- Steering column of a pallet truck: carries the drive unit below, joins it to the tiller above, and turns ±90°.
- Datum: the seat on the steering gear, heights upward. The floor is 368 mm below.
- Steering gear: 80 mm recess, 4 deep; 24 mm centre hole; six M8 screws from below on a 45 mm circle.
- Two 6012 bearings (60 x 95 x 18) at 15 to 33 and 96 to 114, a spacer between them and an M60 x 2 locknut on top. The upper bearing, spacer and nut go on from above.
- Tiller base: 45 mm bore, from 260 to 312, with a 14 x 9 key. An M8 set screw opposite the key, at 270, presses on the column and keeps the base from lifting.
- Cables of 8, 5 and 4 mm run from the frame, above the bearings, to the drive unit below the gear. Two more, 5 and 4 mm, come from the tiller.
- Loads: 3 kN sideways at the floor; 400 N in any direction on the tiller's grips, up to 0.76 m above the datum.
- 400 a year.

The cables must turn with the wheel, so the column is hollow: a 24 mm bore right through, and a slot 20 x 70 mm in one side, 167 mm up, where they come out to the frame.

It is one turned piece of 42CrMo4, 310 mm long.
- The foot is an 80 mm collar that centres in the gear's recess, with six M8 threads 19 mm deep.
- A 68 mm shoulder carries the lower bearing. The 60 mm seat runs on to the locknut's thread.
- Above that it drops to 50 mm, so bearing, spacer and nut slide down over it. The tiller's seat is 45 mm, with a keyway for a 36 mm long key.

The worst section is at the lower bearing. 3 kN at the floor acts 392 mm below its middle, which makes 1.18 kN m. With the bore and the screw holes taken off, that is about 63 MPa. Low stress also means little flex, which keeps the gear in mesh.

The slot's outer and inner edges are rounded to 2 mm, because the cables bend round them whenever the wheel is steered. Left plain, the outer edges would be sharp, about 66° along the sides, and the cables would chafe. The inner edges would be sharp too, and square at the slot's ends, where the cables turn into the bore.

The model, in build123d:

```python
"""Spindle. Its keyway and cable slot face +x as it is made, and the front in the truck."""

import math
from build123d import *

Z = Vector(0, 0, 1)
sin, cos, tan = (lambda angle, f=f: f(math.radians(angle)) for f in (math.sin, math.cos, math.tan))
SUB = Mode.SUBTRACT


def polar(radius, angle, about=(0, 0)):
    return about[0] + radius * cos(angle), about[1] + radius * sin(angle)


def bolt_circle(diameter, count, start=0):
    return [polar(diameter / 2, start + 360 * k / count) for k in range(count)]


PITCH = {3: 0.5, 4: 0.7, 5: 0.8, 6: 1, 8: 1.25, 10: 1.5, 12: 1.75}
KEYS = {12: (4, 4, 2.5), 14: (5, 5, 3), 20: (6, 6, 3.5), 25: (8, 7, 4), 28: (8, 7, 4), 45: (14, 9, 5.5)}  # DIN 6885 by shaft: width, height, depth in the shaft
BEARINGS = {"6005": (25, 47, 12, 32), "6203": (17, 40, 12, 24.4), "6204": (20, 47, 14, 28.6), "6305": (25, 62, 17, 36.6), "6012": (60, 95, 18, 71.3)}  # bore, outside, width, inner ring
RUN = 0.05
SLIP = 0.03
LEAD_IN = 0.5
PLATE = 10
SHELF_Z = 392
WHEEL_D = 210
CASE_TOP = 245
STEER_GEAR_W = 22
STEER_GEAR_Z = WHEEL_D / 2 + CASE_TOP
COLLAR_D, COLLAR_SEAT, SPINDLE_BORE, COLUMN_D, TURRET_BORE = 80, 4, 24, 50, 45
SPINDLE_Z = STEER_GEAR_Z + STEER_GEAR_W - COLLAR_SEAT
SEAT_Z = SHELF_Z - PLATE
SEAT_L = 100
_, STEER_RACE, STEER_RACE_W, _ = BEARINGS["6012"]
SPINDLE_SCREWS = bolt_circle(45, 6)
CABLE_SLOT_Z, CABLE_SLOT_L, CABLE_SLOT_R = 535, 70, 2  # the radius is on the slot's edges, where the cables bend
TURRET_TOP = 680
TURRET_NECK_Z = 628
TURRET_KEY_Z = 654


def rounded_path(points):
    """An open line through points; a third number rounds that corner."""
    with BuildLine() as line:
        start = Vector(points[0][:2])
        for before, here, after in zip(points, points[1:], points[2:]):
            corner, radius = Vector(here[:2]), here[2] if len(here) > 2 else 0
            a, b = (Vector(before[:2]) - corner).normalized(), (Vector(after[:2]) - corner).normalized()
            back = radius / tan(a.get_angle(b) / 2)
            if (corner + a * back - start).length > 1e-6:
                Line(start, corner + a * back)
            if radius:
                TangentArc(corner + a * back, corner + b * back, tangent=-a)
            start = corner + b * back
        Line(start, points[-1][:2])
    return line.wire()


def outline(points, mode=Mode.ADD):
    """A closed shape through points, in the sketch that is open."""
    middle = tuple((a + b) / 2 for a, b in zip(points[0][:2], points[-1][:2]))
    add(Face(rounded_path([middle, *points, middle])).clean(), mode=mode)


def chamfered(profile):
    """A turned profile of (diameter, z, chamfer) as (radius, z) points; a negative chamfer is a radius, and stays as the third number."""
    flat, out = [Vector(p[0] / 2, p[1]) for p in profile], []
    for k, (p, here) in enumerate(zip(profile, flat)):
        size = p[2] if len(p) > 2 else 0
        if size > 0:
            out += [tuple(here + (flat[n % len(flat)] - here).normalized() * size)[:2] for n in (k - 1, k + 1)]
        else:
            out.append((here.X, here.Y, -size))
    return out


def half_section(profile):
    with BuildSketch(Plane.XZ) as section:
        outline(chamfered(profile))
    return section.sketch


def turned(profile):
    with BuildPart() as p:
        revolve(half_section(profile), Axis.Z)
    return p.part


def spots(points, way, level):
    """Places on a face that looks along way: points are (x, y), (x, z) or (y, z), level is the third coordinate."""
    return [Plane((level, u, v) if way.X else (u, level, v) if way.Y else (u, v, level), z_dir=way).location for u, v in points]


def blind(places, diameter, depth, pilot, extra, sink=0):
    """Blind holes, finished to depth, with the pilot drill run on by extra."""
    mouth = [(sink, 0), (diameter, (diameter - sink) / 2)] if sink else [(diameter, 0)]
    with Locations(*places):
        add(turned([(0, 0.5), (mouth[0][0], 0.5), *mouth, (diameter, -depth), (pilot, -depth), (pilot, -depth - extra), (0, -depth - extra - 0.3 * pilot)]), mode=SUB)


def tap(places, size, depth):
    blind(places, size, depth, round(size - PITCH[size], 1), 3 * PITCH[size])


def shaft_keyway(shaft, z, length):
    with BuildSketch(Plane.YZ.offset(shaft / 2 - KEYS[shaft][2])) as slot:
        with Locations((0, z)):
            SlotOverall(length, KEYS[shaft][0], rotation=90)
    extrude(slot.sketch, 10, mode=SUB)


STEER_BEARINGS_Z = (SEAT_Z + 1, SEAT_Z + SEAT_L - STEER_RACE_W)
SPINDLE_NUT_Z = SEAT_Z + SEAT_L
SPINDLE = [(d, z - SPINDLE_Z, *edge) for d, z, *edge in [
    (SPINDLE_BORE, SPINDLE_Z, LEAD_IN), (COLLAR_D - RUN, SPINDLE_Z, LEAD_IN), (COLLAR_D - RUN, SEAT_Z - 2, LEAD_IN), (68, SEAT_Z - 2), (68, STEER_BEARINGS_Z[0]), (60, STEER_BEARINGS_Z[0]),
    (60, SPINDLE_NUT_Z - 2), (56.8, SPINDLE_NUT_Z - 2), (56.8, SPINDLE_NUT_Z + 2), (60, SPINDLE_NUT_Z + 2), (60, SPINDLE_NUT_Z + 15, 1.5), (COLUMN_D, SPINDLE_NUT_Z + 15), (COLUMN_D, TURRET_NECK_Z, LEAD_IN),
    (TURRET_BORE - SLIP, TURRET_NECK_Z), (TURRET_BORE - SLIP, TURRET_TOP - 2, 1), (SPINDLE_BORE, TURRET_TOP - 2, 1)]]
TURRET_KEY = (TURRET_BORE, TURRET_KEY_Z - SPINDLE_Z, 36)

with BuildPart() as p:
    add(Rot(0, 0, 180) * turned(SPINDLE))  # the seam of its round faces lies opposite the slot, clear of the rounded edges
    shaft_keyway(*TURRET_KEY)
    with BuildSketch(Plane.YZ):
        with Locations((0, CABLE_SLOT_Z - SPINDLE_Z)):
            SlotOverall(CABLE_SLOT_L, 20, rotation=90)
    extrude(amount=COLUMN_D, mode=SUB)
    low, high = (CABLE_SLOT_Z - SPINDLE_Z + way * (CABLE_SLOT_L / 2 + 1) for way in (-1, 1))
    rims = p.edges().filter_by_position(Axis.Z, low, high).filter_by_position(Axis.X, 1, COLUMN_D / 2 + 1)
    fillet(rims.filter_by(Axis.X, reverse=True), CABLE_SLOT_R)  # the slot's outer and inner edges
    tap(spots([(-y, x) for x, y in SPINDLE_SCREWS], -Z, 0), 8, 19)

result = p.part
```
